The tail of a warehouse robot needs a front plate for its charging inlet and controls, 1,500 a year; heights are from the floor, widths from the centreline. It fills a window in a 3 mm plastic band whose outside is bowed to R870, from 95 mm high up to the band's top at 190 mm (200 mm within 88 mm of the centreline) and 348 mm to each side, and is bonded to the band from behind. From 172 mm up, the tail's 3 mm plastic cover lies behind band and panel and is bonded to both. A docking plug enters through 110 x 36 mm centred at 150 mm; on one side sit a 22 mm emergency stop button (294 mm out, 142 mm high) and a 19 mm network socket (102 mm out, 156 mm high), and a rubber buffer on the chassis stands behind the panel below the button, 95 mm high, to take a hard push.

A bowed face with a sunk field and a hidden bonding edge is quick to mould and slow to make otherwise, so this is an ABS moulding with 3 mm walls, flush with the band.

A lip 2 mm thick runs behind the panel's sides and lower edge and reaches 10 to 13 mm past the window. It gives the adhesive a land and hides the joint. Along the bottom it also meets the rubber buffer, so a blow on the stop button goes into the chassis instead of the glue.

The field round the stop button is sunk by 1.5 mm. The back bulges by the same amount, which keeps the wall even and avoids sink marks. The charging opening is moulded in with 6 mm corners. The button and socket holes, 22.3 and 19.2 mm, are drilled afterwards square to the bow, because a mould that opens straight back could not form them at that angle.

The part in build123d (millimetres):

```python
"""Rear panel, drawn with its outside toward +x; the origin lies on the floor at the robot's centre."""

from math import asin, atan2, cos, degrees, hypot, radians, sin
from build123d import *

BODY_X, BODY_Y = 538, 408  # half length and half width over the orange band
BOW_R, CORNER_R, CORNER_FLAT = 870, 70, 5
BOW_X = BODY_X - BOW_R
BOW_ANGLE = degrees(asin((BODY_Y - CORNER_R) / hypot(BOW_R - CORNER_R, CORNER_FLAT)) - atan2(CORNER_FLAT, BOW_R - CORNER_R))
CORNER_X = BOW_X + (BOW_R - CORNER_R) * cos(radians(BOW_ANGLE)) - CORNER_FLAT * sin(radians(BOW_ANGLE))
WALL = 3
STRIPE_TOP = 95
BAND_TOP = 190
PANEL_Y, PANEL_LIP_Z = 348, 82
COVER_Z = 172
BUTTON_Z, BUTTON_Y, BUTTON_HOLE = 156, (102, 182), 19.2
STOP_Y, STOP_Z, STOP_HOLE = 294, 142, 22.3  # IEC 60947-5-1 mounting hole
RECESS, RECESS_Y, RECESS_Z, CREASE_Z = 1.5, 320, (102, 168), 126
LENS_Y = 333
LENS_Z = 136
LENS_W = 11
LENS_H = 64
GUIDE_H = 10
CHARGE_Z, CHARGE_W, CHARGE_H = 150, 110, 36
FAR = 2000


def polar(r, angle, x=0, y=0):
    return (x + r * cos(radians(angle)), y + r * sin(radians(angle)))


def on_bow(y, z, inset=0):
    """The plane on the bow at y and z: its normal points outward, its y upward."""
    angle = degrees(asin(y / BOW_R))
    return Plane((*polar(BOW_R - inset, angle, BOW_X), z), x_dir=(*polar(1, angle + 90), 0), z_dir=(*polar(1, angle), 0))


REAR_HOLES = [(-STOP_Y, STOP_Z, STOP_HOLE), (-BUTTON_Y[0], BUTTON_Z, BUTTON_HOLE)]


def rounded(points):
    """A face through corners (x, y) or (x, y, radius)."""
    area = sum(a[0] * b[1] - b[0] * a[1] for a, b in zip(points, points[1:] + points[:1]))
    with BuildSketch() as shape:
        Polygon(*[p[:2] for p in (points if area > 0 else points[::-1])], align=None)
        for x, y, *radius in points:
            if radius:
                fillet(shape.vertices().sort_by_distance((x, y, 0))[0], radius[0])
    return shape.sketch


def bow_layer(outline, outer, inner, start=CORNER_X - 50, taper=0):
    """What an outline in (y, z), drawn at x = start, takes out of the bow between two insets."""
    with BuildPart() as layer:
        with BuildSketch(Plane.YZ.offset(start)):
            add(outline)
        extrude(amount=BODY_X + 25 - start, taper=taper)
        with Locations((BOW_X, 0, 0)):
            Cylinder(BOW_R - outer, FAR, rotation=(0, 0, 180), mode=Mode.INTERSECT)
            Cylinder(BOW_R - inner, FAR, rotation=(0, 0, 180), mode=Mode.SUBTRACT)
    return layer.part


def symmetric(half):
    """An outline from its right half."""
    return rounded(half + [(-p[0], *p[1:]) for p in half[::-1]])


def panel_recess(grow):
    """The sunk field: high at each end, one of which takes the stop button, and joined by a low strip under the charging opening."""
    low, high = RECESS_Z[0] - grow, RECESS_Z[1] + grow
    return symmetric([(RECESS_Y + grow, low, 6), (RECESS_Y + grow, high, 6), (228 - grow, high, 6), (200 - grow, CREASE_Z + grow, 6)])


def lens_outline(grow, y=LENS_Y):
    with BuildSketch() as slot:
        with Locations((y, LENS_Z)):
            RectangleRounded(LENS_W + 2 * grow, LENS_H + 2 * grow, 3 + grow)
    return slot.sketch


def panel_moulding(front):
    edge, low = PANEL_Y - 1.5, STRIPE_TOP + 0.4
    with BuildSketch() as lip:
        add(symmetric([(PANEL_Y + 10, PANEL_LIP_Z, 4), (PANEL_Y + 10, COVER_Z - 2, 2), (edge - 3, COVER_Z - 2, 2), (edge - 3, low + 3, 2)]))
    with BuildPart() as panel:
        add(bow_layer(symmetric([(edge, low), (edge, BAND_TOP - 0.3), (98, BAND_TOP - 0.3, 4), (88, BAND_TOP + GUIDE_H, 4)]), 0, WALL))
        add(bow_layer(lip.sketch, WALL, WALL + 2))  # bonded behind the band
        add(bow_layer(panel_recess(2.5), WALL, WALL + RECESS))
        add(bow_layer(panel_recess(0), -1, RECESS), mode=Mode.SUBTRACT)
        with BuildSketch(Plane.YZ):
            if front:
                add([lens_outline(0.15, side * LENS_Y) for side in (1, -1)])
            else:
                with Locations((0, CHARGE_Z)):
                    RectangleRounded(CHARGE_W, CHARGE_H, 6)
        extrude(amount=FAR, mode=Mode.SUBTRACT)
    return panel.part


front = False
holes = REAR_HOLES

with BuildPart() as panel:
    add(panel_moulding(front))
    for y, z, d in holes:
        with Locations(on_bow(y, z)):
            Hole(d / 2, 10)

result = panel.part
```
